Design the cover for the electrical compartment on the side of a battery cart. One person should be able to lift it off, so keep it under 10 kg.

From the middle of its place, the box front reaches 560 mm left and right and 136 mm up and down. On the left a separate switch panel begins 2 mm beyond that. M5 threads wait at -545 and 545 mm across, 80 mm up and down, and at -510, -280, -50, 180 and 410 mm across, 128 mm up and down. A foam seal lies between, with steel rings at the screws that hold the gap at 2 mm.

There's 230 V inside, so the cover needs its own earth connection on the inner face, near the lower left. Expect dust, splashes and a leaning shoulder. 60 a year.

Since the foam needs an even, flat face and nothing has to be mounted here, a plain sheet is the right cover. It is laser-cut DC01, 1120 x 272 mm, with 6 mm corner radii.

At 3 mm thick it weighs 1.12 x 0.272 x 0.003 x 7850 = 7.2 kg. That stays under the limit and leaves the sheet stiff enough to press the foam between screws up to 230 mm apart, with no folded edges.

Fourteen 6 mm holes give the M5 screws 1 mm of play, because their threads sit in a welded box.

One further hole, 6.2 mm, at 465 mm left and 70 mm down, takes an M6 earth stud that is welded in before painting. A spot round it is masked, so the earth lug meets bare metal.

The part in CadQuery (millimetres):

```python
"""Door. A plain cover: only its earth wire goes with it.

The origin is the middle of the whole box front, switch panel included, 165 to the left of the door's own middle.
Seen from outside, x runs right and y up; the inner face lies on z = 0.
"""

import cadquery as cq

SHEET_T = 3
SCREW_EDGE = 15
STUD_HOLE = {4: 4.2, 6: 6.2}
BOX = (1380, 224, 140)
BOX_BRIM = 35
BOX_LIP = 24
BOX_FRONT, SWITCH_PANEL_L = (BOX[0] + 2 * BOX_BRIM, BOX[1] + 2 * BOX_LIP), 330
DOOR, DOOR_AT = (BOX_FRONT[0] - SWITCH_PANEL_L, BOX_FRONT[1]), (SWITCH_PANEL_L / 2, 0)
JAMB_X = SWITCH_PANEL_L - BOX_FRONT[0] / 2
LIP_SCREW_XS, LIP_SCREW_RISE, BRIM_SCREW_PITCH = (-575, -345, -115, 115, 345, 575), 16, 160
DOOR_EARTH_AT = (-300, -70)
CLEARANCE = {3: 3.2, 4: 4.5, 5: 6, 6: 6.6, 8: 9, 10: 11, 12: 13.5, 16: 17.5}


def corners(across, up):
    return [(i * across / 2, j * up / 2) for i in (-1, 1) for j in (-1, 1)]


def shifted(points, *centres):
    return [(x + cx, y + cy) for cx, cy in centres for x, y in points]


BRIM_SCREWS = corners(BOX_FRONT[0] - 2 * SCREW_EDGE, BRIM_SCREW_PITCH)
JAMB_SCREWS = shifted(corners(2 * SCREW_EDGE, BRIM_SCREW_PITCH), (JAMB_X, 0))
LIP_SCREWS = [(x, way * (BOX[1] / 2 + LIP_SCREW_RISE)) for way in (1, -1) for x in LIP_SCREW_XS]
FRONT_SCREWS = JAMB_SCREWS + BRIM_SCREWS + LIP_SCREWS
DOOR_SCREWS = [p for p in FRONT_SCREWS if p[0] > JAMB_X]


door = (
    cq.Workplane("XY")
    .center(*DOOR_AT)
    .rect(*DOOR)
    .extrude(SHEET_T)
    .edges("|Z")
    .fillet(6)
    .faces(">Z")
    .workplane(origin=(0, 0, 0))
    .pushPoints(DOOR_SCREWS)
    .hole(CLEARANCE[5])
    .pushPoints([DOOR_EARTH_AT])
    .hole(STUD_HOLE[6])
)

result = door
```
